Several thin signal cables end at the back of an RF matching box, on motors, sensors and a socket. They need a support behind the box, to which they can be tied.

Datum is the middle of the box's back wall, level with two M4 threads at x = ±141; y points backward, z up. Cable bundles of up to 11 mm are tied at x = -70, -5 and 95, and together weigh under 0.5 kg.

Two motors, 37 mm across, stand out 70 mm at x = ±90, z = -65, with plugs in their ends. A round socket is at x = 60, z = 10. Two trimmers at x = ±12, z = 28 are reached from behind with a long tool. A fan on the rear cover comes as close as y = 192. The wall is 316 mm wide.

The machine stands still, indoors, and the air here is warm. We build thirty a year.

The cables need a rail that stands clear of the plugs. It is one strip of 2 mm 5052, 20 mm high, laser-cut and folded four times into a bridge: two feet on the wall, two legs and a web. At thirty a year, folding one strip is cheaper than joining pieces.

The web's front lies 135 mm behind the wall. That is 65 mm past the motors, so their plugs can be drawn and the cables can turn, and it leaves 55 mm to the fan. The legs are 256 mm apart outside, so they pass the motors and the socket. At 20 mm high the bar ends at z = 10, well under the trimmers.

Even if one leg took all 5 N of cable, it would see 5 N x 135 mm / 133 mm³ = 5 MPa.

Four bends add up their errors. So one foot has a round 4.5 mm hole, and the other a slot 7 mm long, which gives its M4 screw 1.5 mm each way.

The model, in build123d:

```python
"""Lacing bar. Here z points backward and y up, so x runs opposite to the brief's.
The front of its web lies on z = 0, and its feet stand on the match box at z = -LACING_D."""

from build123d import *

SIDES = (-1, 1)
CLEAR = {3: 3.4, 4: 4.5, 5: 5.5, 6: 6.6, 8: 9}
BOX_T = 2
LACING_W, LACING_D, LACING_H, LACING_FOOT, LACING_Z = 256, 135, 20, 24, 1550  # a bar behind the box carries its cables
LACING_SCREWS = [(s * 141, LACING_Z) for s in SIDES]


def raised(sketch, z0, z1, on=Plane.XY, mode=Mode.ADD):
    extrude(on.offset(z0) * sketch, amount=z1 - z0, dir=on.z_dir, mode=mode)


def boss(d, z0, z1, at=((0, 0),), on=Plane.XY, mode=Mode.ADD):
    with BuildSketch(mode=Mode.PRIVATE) as outline:
        with Locations(*at):
            Circle(d / 2)
    raised(outline.sketch, z0, z1, on, mode)


def obround(long, wide, z0, z1, at=((0, 0),), angle=0, mode=Mode.ADD, on=Plane.XY):
    with BuildSketch(mode=Mode.PRIVATE) as outline:
        with Locations(*at):
            SlotOverall(long, wide, rotation=angle)
    raised(outline.sketch, z0, z1, on, mode)


def holes(d, z0, z1, at=((0, 0),), on=Plane.XY):
    boss(d, z0, z1, at, on, Mode.SUBTRACT)


def folded(points, t):
    """Section of bent sheet, inside radius t. The points run along one face; the metal lies to their left."""
    face = [Vector(*p) for p in points]
    ways = [(b - a).normalized() for a, b in zip(face, face[1:])]
    left = [Vector(-w.Y, w.X) for w in ways]
    other = [p + (a + b) * (t / (1 + a.dot(b))) for p, a, b in zip(face, left[:1] + left, left + left[-1:])]
    with BuildSketch(mode=Mode.PRIVATE) as section:
        Polygon(*face, *other[::-1], align=None)
        for k in range(1, len(face) - 1):
            inner, outer = (other[k], face[k]) if ways[k - 1].cross(ways[k]).Z > 0 else (face[k], other[k])
            fillet(section.vertices().sort_by_distance(inner)[0], t)
            fillet(section.vertices().sort_by_distance(outer)[0], 2 * t)
    return section.sketch


def bent(points, t, long, on=Plane.XZ):
    raised(folded(points, t), -long / 2, long / 2, on)


w, foot = LACING_W / 2 - BOX_T, LACING_W / 2 + LACING_FOOT
with BuildPart() as bar:
    bent([(-foot, -LACING_D), (-w, -LACING_D), (-w, 0), (w, 0), (w, -LACING_D), (foot, -LACING_D)], BOX_T, LACING_H)
    holes(CLEAR[4], -LACING_D, BOX_T - LACING_D, [(x, 0) for x, _ in LACING_SCREWS])
    obround(7, CLEAR[4], -LACING_D, BOX_T - LACING_D, [(LACING_SCREWS[0][0], 0)], mode=Mode.SUBTRACT)  # takes up the bends' scatter

result = bar.part
```
